- Carries 13.56 MHz current, up to 500 W, from a tuning capacitor to two electrodes on either side of a quartz barrel.
- Datum: midway between the electrodes' screws, on the plane of their top faces; y runs backwards.
- Electrode screws M4 at x ±137, y 0. Capacitor terminal M4 at x 102.5, y 132. All three faces lie on the plane.
- The barrel's closed end reaches y 97.5.
- An earthed wall stands at y 102. Its opening is x ±155 and 30 high, centred on the plane.
- An earthed plate lies 10 below the plane, from y 124 backwards, x −118 to −22.
- Keep 10 mm or more from earthed metal.
- Warm moving air. 100 a year.

The link cannot cross straight from electrode to electrode, because the barrel is in the way. It runs back on both sides, through the wall's opening, and crosses behind it as a U, with a short branch to the capacitor.

The crossbar's centre line is at y 114, between the barrel's end and the earthed plate. With a strip 12 wide its rear edge is at y 120, 4 ahead of the plate and 10 above it, so √(4² + 10²) = 10.8 mm. The side arms pass the opening's ends at 12 mm.

At 13.56 MHz the current stays in the outer 0.02 mm of copper, so surface counts and thickness does not. I use 1 mm sheet, stiff enough to hold its shape, and plate it with silver so that the surface keeps conducting in warm air. All contacts share one plane, so it is cut flat, without bends. Corners are rounded, and each end is an eye with a 4.5 mm hole.

The model, in OpenSCAD:

```openscad
// RF link.

$fn = 96;

M4_CLEAR = 4.5;
POST_X = 137;
LINK_T = 1;
POST_Y = [110, 180, 250];
BAFFLE_Y = 352;
TUNER_X = 70;
TUNER_Y = 422;
COIL_R = 40;
COIL_PITCH = 10;
COIL_TURNS = 7.5;
LUG = [TUNER_X - COIL_PITCH * COIL_TURNS / 2, COIL_R];  // the capacitors' terminals, from their shafts
LINK_LUG = [TUNER_X + LUG[0], TUNER_Y - LUG[1]];

y = BAFFLE_Y + 12 - POST_Y[2];
w = 12;
lug = [LINK_LUG[0], LINK_LUG[1] - POST_Y[2]];
ends = [[-POST_X, 0], [POST_X, 0], lug];
eps = 0.01;

// A rectangle that stands on the x axis, its top corners rounded.
module arch(width, height, r, below = 0) {
    hull() {
        translate([-width / 2, -below])
            square([width, height - r + below]);
        for (side = [-1, 1])
            translate([side * (width / 2 - r), height - r])
                circle(r);
    }
}

module strap() {
    difference() {
        arch(2 * POST_X + w, y + w / 2, w * 3 / 2);
        arch(2 * POST_X - w, y - w / 2, w / 2, below = eps);
    }
}

module tab() {
    translate([lug[0] - w / 2, y])
        square([w, lug[1] - y]);
}

module pads() {
    for (p = ends)
        translate(p)
            circle(w / 2);
}

linear_extrude(LINK_T)
    difference() {
        union() {
            strap();
            tab();
            pads();
        }
        for (p = ends)
            translate(p)
                circle(d = M4_CLEAR);
    }
```
